- The housing of a small lockable ball joint that carries a lamp. Datum: the ball's centre, z up.
- Ball: 13.5 mm, on a 6 mm stem. It goes in from below and must tilt 25° all round and 85° toward the back.
- Under it a seat, 13.6 mm across at its top and widening 0.6° a side, slides 1 mm up and down; when it is raised, its top and that of its key are at z = -3.3. Its key is 2 mm wide, reaches 7.7 mm from the axis opposite the lock screw, and needs 0.6 mm free behind it.
- A wedge, 11.8 mm wide, slides below the seat between z = -14.5 and -7.9.
- Lock screw: M4, level, at z = -9.8, 48° anticlockwise from the back, seen from above. Its knob begins 13.3 mm from the axis.
- Base plug: M16 × 1, closing the foot at z = -20 and reaching up to z = -14.5.
- Loads: 340 N of lift on the ball, 440 N of thrust back along the screw.
- Visible, black, in dry rooms. Yearly need: 200,000.

The lip and the screw thread both carry hundreds of newtons in a small space, so the body is die-cast zinc, painted black.

The bore is 13.7 mm across at the ball and opens downward by 0.6° a side, so the core draws and everything loads from below. Above the centre it closes onto the ball, between z = 2 and 4.2, and then flares to let the stem lean 25°. A slot 7 mm wide at the back lets the stem down to 85°.

The lower part is 22 mm across. That leaves about 4 mm of wall at the lock screw, one diameter of M4 thread. The neck above is 18.5 mm across. The groove for the key is 2.3 mm wide and reaches 8.3 mm from the axis.

Both threads are cut after casting. The M16 thread is 6 mm long, in a hole drilled 8 mm deep. The mould parts at the shoulder, the widest line.

The part in FreeCAD (millimetres):

```python
"""Head body."""

import FreeCAD as App
import Part
from FreeCAD import Vector
from math import asin, cos, degrees, radians, sin, sqrt, tan

PLAY = 0.15
STEM_R = 3
HEAD_TOP, HEAD_STEP, HEAD_SHOULDER, HEAD_FOOT = 6.5, -2.2, -4.5, -20
HEAD_R = 11.1
HEAD_NECK_R = 9.25
BALL_R = 6.75
HEAD_BORE_R = 6.85
BORE_DRAFT = 0.6
HEAD_SWING = 25
TILT_SLOT = 7
PLUG_THREAD = 16
PLUG_PITCH = 1
PLUG_TAP = 6
PLUG_DRILL = 8
SEAT_TOP = -3.3
SEAT_KEY_R, SEAT_KEY_W = 7.7, 2  # keeps its ramp toward the lock screw
GATE_ROOM = 0.6  # the key bears on its flanks; its groove is this much deeper, and clears the gate's vestige on its back
LOCK_Z, LOCK_TURN = -9.8, 138
LOCK_D = 4


def polar(r, angle):
    return r * cos(radians(angle)), r * sin(radians(angle))


def lean(height, angle):
    return height * tan(radians(angle))


def on_ball(r, z):
    return sqrt(r * r - z * z), z


def lip(ball_r, stem_r, swing, top):
    """The edge of a socket's mouth and the top of its flare, for a stem that swings so far."""
    r, z = polar(ball_r, 90 - swing - degrees(asin(stem_r / ball_r)))
    return (r, z), (r + lean(top - z, swing), top)


def rectangle(x, z, length, width):
    """A level rectangular wire, centred on (x, 0, z)."""
    a, b = length / 2, width / 2
    return Part.makePolygon([
        Vector(x - a, -b, z),
        Vector(x + a, -b, z),
        Vector(x + a, b, z),
        Vector(x - a, b, z),
        Vector(x - a, -b, z),
    ])


def seat_key(play=0, room=0):
    """The seat's key; with play at its flanks and room at its back, its groove in the head."""
    length, width = 2 + room, SEAT_KEY_W + 2 * play
    spread = 2 * lean(-HEAD_FOOT, BORE_DRAFT)
    x, z = -SEAT_KEY_R - room + length / 2, SEAT_TOP + 3 * play
    return Part.makeLoft([
        rectangle(x, z, length, width),
        rectangle(x, z + HEAD_FOOT, length + spread, width + spread),
    ], True)


def rim(shape, z):
    """The widest circular edge at height z."""
    circles = [
        e for e in shape.Edges
        if isinstance(e.Curve, Part.Circle) and abs(e.Curve.Center.z - z) < 1e-5
    ]
    return max(circles, key=lambda e: e.Curve.Radius)


edge, mouth = lip(BALL_R, STEM_R, HEAD_SWING, HEAD_TOP)
groove = seat_key(PLAY, GATE_ROOM).rotated(Vector(0, 0, 0), Vector(0, 0, 1), LOCK_TURN)

profile = [Vector(r, 0, z) for r, z in [
    (HEAD_BORE_R + lean(-HEAD_FOOT, BORE_DRAFT), HEAD_FOOT),
    (HEAD_R - 0.25, HEAD_FOOT),
    (HEAD_R, HEAD_SHOULDER),
    (HEAD_NECK_R + 0.5, HEAD_STEP),
    (HEAD_NECK_R + 0.05, HEAD_STEP),
    (HEAD_NECK_R - 0.1, HEAD_TOP),
    mouth,
    edge,
    on_ball(BALL_R, 2),
    (HEAD_BORE_R, 0),
]]
body = Part.Face(Part.makePolygon(profile + profile[:1])).revolve(Vector(0, 0, 0), Vector(0, 0, 1), 360)
body = body.makeFillet(1.5, [rim(body, HEAD_FOOT), rim(body, HEAD_TOP)])
body = body.cut(Part.makeSphere(BALL_R))

# tilt slot at the back
slot_left, slot_right = Vector(-TILT_SLOT / 2, 0, 0), Vector(TILT_SLOT / 2, 0, 0)
slot_arc = Part.Arc(slot_left, Vector(0, 0, -TILT_SLOT / 2), slot_right).toShape()
slot_sides = Part.makePolygon([
    slot_right,
    Vector(TILT_SLOT / 2 + lean(8, 1.5), 0, 8),
    Vector(-TILT_SLOT / 2 - lean(8, 1.5), 0, 8),
    slot_left,
])
tilt_slot = Part.Face(Part.Wire([slot_arc] + slot_sides.Edges)).extrude(Vector(0, HEAD_R + 1, 0))
body = body.cut(tilt_slot).cut(groove)

foot = Vector(0, 0, HEAD_FOOT)
body = body.cut(Part.makeCylinder(PLUG_THREAD / 2, PLUG_TAP, foot))
body = body.cut(Part.makeCylinder((PLUG_THREAD - PLUG_PITCH) / 2, PLUG_DRILL, foot))

lock = Part.makeCylinder(LOCK_D / 2, HEAD_R + 1, Vector(0, 0, LOCK_Z), Vector(*polar(1, LOCK_TURN), 0))
result = body.cut(lock).removeSplitter()
Part.show(result)
```
